This cover closes the plain end of a rotary table and leads air, up to 0.6 MPa, from each passage to the opposite bore. Datum: middle of the base edge of the body's end face, x across, y up. The body is 65 x 37, with 18 mm bores at (±15, 16), 3 mm passages at (±23, 30), M5 threads at (±10.5, 32.5) and (±24, 4.5), and 3 mm H7 holes, 3 deep, at (±16.3, 33.7). A 2 mm plate lies inside, its outline at radii of 10.65 round the bores, 4.45 round the passages and 2.85 round its screws. Its air holes are at (23, 30) and (-11, 22), and at (-23, 30) and (15, 12). M2 x 5 screws hold it at (-8, 5.3) and (±16, 28.4). Rubber beads 2 high seal both its faces with 0.4 squeeze. Switches 4 mm round pass at the sides, at (±30, 10) and (±30, 22). Only the body touches the bed. Dies open straight; 20,000 yearly.

Two air ways that cross a cover would be awkward to drill, but a die forms them as open channels. I cast the cover in A380, 12 mm thick, and let the plate close them.

The plate's recess is 3.6 mm deep: 2 for the plate and 1.6 for the squeezed rubber over it. Below the plate, the channels are 2.8 mm wide and reach 8.5 mm from the joint face. That gives about 12 mm² against the passage's 7, so the cover doesn't choke the flow, and 3.5 mm of metal stays behind them. A seal groove 1.9 wide and 1.6 deep runs round each channel, behind a 1 mm wall.

Only the joint face, two cast-on dowels and the screw holes are machined. The M5 heads sit in notches open to the edge, which draw straight. The outline is 0.2 mm inside the body's, so that the cover never touches the bed, and notches at the sides clear the switches.

The model, in CadQuery:

```python
"""End cover."""

from math import acos, atan2, cos, dist, pi, radians, sin, tan
import cadquery as cq

WIDTH = 65
HEIGHT = 37
COVER_T = 12
EDGE = 0.3  # lead-in of seats and mouth of tapped holes
PITCH = {2: 0.4, 4: 0.7, 5: 0.8, 6: 1, 10: 1.5}  # ISO 261 coarse threads
CLEARANCE_D = {2: 2.2, 4: 4.5, 5: 5.5}  # ISO 273
DRILL_POINT = 140
DRILL_PAST = 2  # pitches of core hole under a blind thread
SWITCH_Y = 30
SWITCH_ZS = (10, 22)
BORE_Y = 15
BORE_Z = 16
PORT_Y, PORT_Z = 23, 30
COVER_THREAD = 5
UPPER_SCREW, LOWER_SCREW = (10.5, 32.5), (24, 4.5)
DOWEL_HOLE_D = 3
DOWEL_AT = (16.3, 33.7)
DRAFT, CORE_DRAFT = 1.4, 3.5
FACING, FLOOR_R, SEAT_R = 0.6, 0.8, 0.5  # stock on the joint face, and radii in cored pockets and gasket seats
COVER_CORNER_R, COVER_EDGE_R = 1, 0.5
SET_BACK = 0.2  # all round from the body's outline, so that the unit stands on the body alone
DOWEL_D, DOWEL_L = DOWEL_HOLE_D - 0.08, 2  # two on the joint face, cast on and milled to size
SWITCH_NOTCH_W = 5
SCREW_NOTCH_W, SCREW_NOTCH_DEPTH = 9.2, 5.5
BEAD_SEAT = 1.6
GROOVE_W, GROOVE_WALL = 1.9, 1  # each bead lies between two walls and fills 80% of its groove
TIE_D = 1
POCKET_R, POCKET_TIP_R = 11, 4.8  # outside of the gasket round bore and passage
CORE_DEPTH = 8.5
CORE_R = 1.5
SAVER_L = 9
SAVER_W = 2.4
SAVER_DEPTH = 6
END_SAVER_AT = (0, 31.5)  # a metal saver between the end cover's upper screws
PLATE_T = 2
PLATE_LOBE_R = 3.2
PLATE_SEAT = BEAD_SEAT + PLATE_T
PLATE_THREAD = 2
PLATE_THREAD_DEPTH = 4.5
UPPER_PLATE_SCREW = (16, 28.4)  # one beside each passage, where the air in the channel lifts the plate off its seal
LOWER_PLATE_SCREW = (-8, 5.3)  # beside the long channel; turned over, the plate's lobe doesn't enter its pocket
CHANNEL_W, CHANNEL_R = 2.8, 5
CHANNEL_LAND_W = CHANNEL_W + 2 * GROOVE_WALL
CHANNELS = [[(PORT_Y, PORT_Z), (21.5, 22), (-11, 22)],
            [(-PORT_Y, PORT_Z), (-19.5, 12), (BORE_Y, 12)]]  # each passage to the opposite bore


def pair(y, z):
    return [(-y, z), (y, z)]


COVER_SCREWS = pair(*UPPER_SCREW) + pair(*LOWER_SCREW)
PLATE_SCREWS = [LOWER_PLATE_SCREW, *pair(*UPPER_PLATE_SCREW)]
DOWELS = pair(*DOWEL_AT)


def point_length(d):
    return d / 2 / tan(radians(DRILL_POINT / 2))


def tapped_hole(d, depth):
    """A blind thread with its countersink and core hole, from z = 0 up."""
    core, drilled = d - PITCH[d], depth + DRILL_PAST * PITCH[d]
    profile = [(0, 0), (0, drilled + point_length(core)), (core / 2, drilled), (core / 2, depth), (d / 2, depth), (d / 2, EDGE), (d / 2 + EDGE, 0)]
    return cq.Workplane("XZ").polyline(profile).close().revolve(360, (0, 0, 0), (0, 1, 0))


def polar(centre, radius, angle):
    return (centre[0] + radius * cos(angle), centre[1] + radius * sin(angle))


def teardrop(side):
    """The outline round one bore and its air passage."""
    bore, tip = (side * BORE_Y, BORE_Z), (side * PORT_Y, PORT_Z)
    way = atan2(tip[1] - bore[1], tip[0] - bore[0])
    spread = acos((POCKET_R - POCKET_TIP_R) / dist(bore, tip))
    left, right = way + spread, way - spread
    return (
        cq.Workplane("XY")
        .moveTo(*polar(bore, POCKET_R, right))
        .lineTo(*polar(tip, POCKET_TIP_R, right))
        .threePointArc(polar(tip, POCKET_TIP_R, way), polar(tip, POCKET_TIP_R, left))
        .lineTo(*polar(bore, POCKET_R, left))
        .threePointArc(polar(bore, POCKET_R, way + pi), polar(bore, POCKET_R, right))
        .close()
        .val()
    )


def plate_outline():
    outline = (
        cq.Sketch()
        .face(teardrop(1))
        .face(teardrop(-1))
        .push([(0, BORE_Z)])
        .rect(2 * BORE_Y, 2 * POCKET_R)
        .reset()
        .push(PLATE_SCREWS)
        .circle(PLATE_LOBE_R)
        .reset()
        .clean()
    )
    # out and back: rounds every inside corner
    return (
        cq.Workplane("XY")
        .add(outline.faces().val().outerWire())
        .toPending()
        .offset2D(CORE_R)
        .offset2D(-CORE_R)
    )


def channel_outline(width):
    """Both crossover channels."""
    outlines = []
    for way in CHANNELS:
        outlines += cq.Wire.makePolygon([cq.Vector(*at) for at in way]).fillet(CHANNEL_R).offset2D(width / 2)
    return cq.Workplane("XY").add(outlines).toPending()


def cover_blank():
    """The die-cast outside, with its notches but not yet its pockets."""
    outline = (
        cq.Sketch()
        .rect(WIDTH - 2 * SET_BACK, HEIGHT - 2 * SET_BACK)
        .vertices()
        .fillet(COVER_CORNER_R)
    )
    switch_notches = (
        cq.Workplane("XY", origin=(0, 0, COVER_T))
        .pushPoints([at for z in SWITCH_ZS for at in pair(WIDTH / 2, z)])
        .slot2D(WIDTH - 2 * SWITCH_Y + SWITCH_NOTCH_W, SWITCH_NOTCH_W)
        .extrude(-COVER_T - 2 * FACING, taper=DRAFT)
    )
    blank = (
        cq.Workplane("XY", origin=(0, HEIGHT / 2, -FACING))
        .placeSketch(outline)
        .extrude(FACING + COVER_T, taper=DRAFT)
        .cut(switch_notches)
        .faces(">Z")
        .edges()
        .fillet(COVER_EDGE_R)
    )
    for y, z in COVER_SCREWS:
        rim = HEIGHT if z > BORE_Z else 0
        blank = blank.cut(
            cq.Workplane("XY", origin=(y, rim, COVER_T))
            .slot2D(2 * abs(rim - z) + SCREW_NOTCH_W, SCREW_NOTCH_W, 90)
            .extrude(-SCREW_NOTCH_DEPTH, taper=DRAFT)
        )
    return blank


def faced(casting):
    """A cover with its joint face and both dowels milled."""
    stock = (
        cq.Workplane("XY", origin=(0, HEIGHT / 2, -2 * FACING))
        .box(WIDTH, HEIGHT, 2 * FACING, centered=(True, True, False))
    )
    dowels = (
        cq.Workplane("XY")
        .pushPoints(DOWELS)
        .circle(DOWEL_D / 2)
        .extrude(-DOWEL_L)
        .faces("<Z")
        .edges()
        .chamfer(EDGE)
    )
    return casting.cut(stock).union(dowels)


def cored_pocket(outline, depth, top=-FACING, floor_r=0.0):
    """A drafted pocket in a cover's joint face."""
    pocket = outline.extrude(depth - top, taper=CORE_DRAFT).translate((0, 0, top))
    if floor_r:
        pocket = pocket.faces(">Z").edges().fillet(floor_r)
    return pocket


def seal_groove():
    """The groove round both channels; a link ties the two loops of their seal together."""
    floor = PLATE_SEAT + BEAD_SEAT
    upper, lower = (way[-1][1] for way in CHANNELS)
    link = cq.Workplane("XY").center(0, (upper + lower) / 2).rect(3 * TIE_D, upper - lower)
    # the lands are widest at the floor of the groove
    lands = (
        channel_outline(CHANNEL_LAND_W + 2 * BEAD_SEAT * tan(radians(CORE_DRAFT)))
        .extrude(-BEAD_SEAT, taper=CORE_DRAFT)
        .translate((0, 0, floor))
    )
    return (
        cored_pocket(channel_outline(CHANNEL_LAND_W + 2 * GROOVE_W), floor, PLATE_SEAT)
        .union(cored_pocket(link, floor, PLATE_SEAT))
        .cut(lands)
        .faces(">Z")
        .edges()
        .fillet(SEAT_R)
    )


def end_cover_casting():
    saver = cq.Workplane("XY").center(*END_SAVER_AT).slot2D(SAVER_L, SAVER_W)
    return (
        cover_blank()
        .cut(cored_pocket(plate_outline(), PLATE_SEAT))
        .cut(seal_groove())
        .cut(cored_pocket(channel_outline(CHANNEL_W), CORE_DEPTH, PLATE_SEAT, FLOOR_R))
        .cut(cored_pocket(saver, SAVER_DEPTH, floor_r=SEAT_R))
    )


cover = faced(end_cover_casting()).cut(
    cq.Workplane("XY")
    .pushPoints(COVER_SCREWS)
    .circle(CLEARANCE_D[COVER_THREAD] / 2)
    .extrude(2 * COVER_T, both=True)
)
for y, z in PLATE_SCREWS:
    cover = cover.cut(tapped_hole(PLATE_THREAD, PLATE_THREAD_DEPTH).translate((y, z, PLATE_SEAT)))

result = cover
```
